A thin-section bearing, 115 mm outside, stands 0.3 mm proud of its steel seat in a servo motor and has to be held there against 240 N of rearward push, counting no help from the rotor's preload spring. Taking the bearing's rear face as datum, the seat has four M4 threads on a 123 mm circle from 45 degrees, 9.5 mm deep, inside a recess 136 mm across; a turning shoulder 96 mm across passes through the middle, and live windings begin 7 mm behind, from which anything earthed must keep 2 mm. We build 400 motors a year with one of these in each, and the space is dry and warm.

All this needs is a flat ring, so it is laser-cut from 4 mm S355 and zinc plated, with no tool to pay for. The bore of 110 mm laps the bearing's outer ring by 2.5 mm and stays 7 mm clear of the turning shoulder. The outside is 135 mm, half a millimetre a side short of the recess.

Four holes are countersunk for M4 screws. Raised 4 mm heads would end 8 mm behind the bearing, inside the windings' space; flush ones leave 3 mm to the windings. Because the bearing stands 0.3 mm proud, the ring bears on it before it can touch the seat, and the screws' pull goes into the bearing. An M4 x 12 screw reaches 7.7 mm into the steel, nearly two diameters.

The part in build123d (millimetres):

```python
"""Bearing retainer."""

from build123d import *

CLEARANCE_HOLE = {3: 3.4, 4: 4.5, 5: 5.5, 6: 6.6}
RETAINER_D, RETAINER_BORE, RETAINER_T = 135, 110, 4
RETAINER_PCD = 123
RETAINER_ANGLES = [45 + 90 * k for k in range(4)]
RETAINER_SIZE = 4

with BuildPart() as retainer:
    with BuildSketch():
        Circle(RETAINER_D / 2)
        Circle(RETAINER_BORE / 2, mode=Mode.SUBTRACT)
    extrude(amount=RETAINER_T)
    with Locations((0, 0, RETAINER_T)), PolarLocations(RETAINER_PCD / 2, len(RETAINER_ANGLES), RETAINER_ANGLES[0]):
        CounterSinkHole(CLEARANCE_HOLE[RETAINER_SIZE] / 2, 1.12 * RETAINER_SIZE, counter_sink_angle=90)

result = retainer.part
```
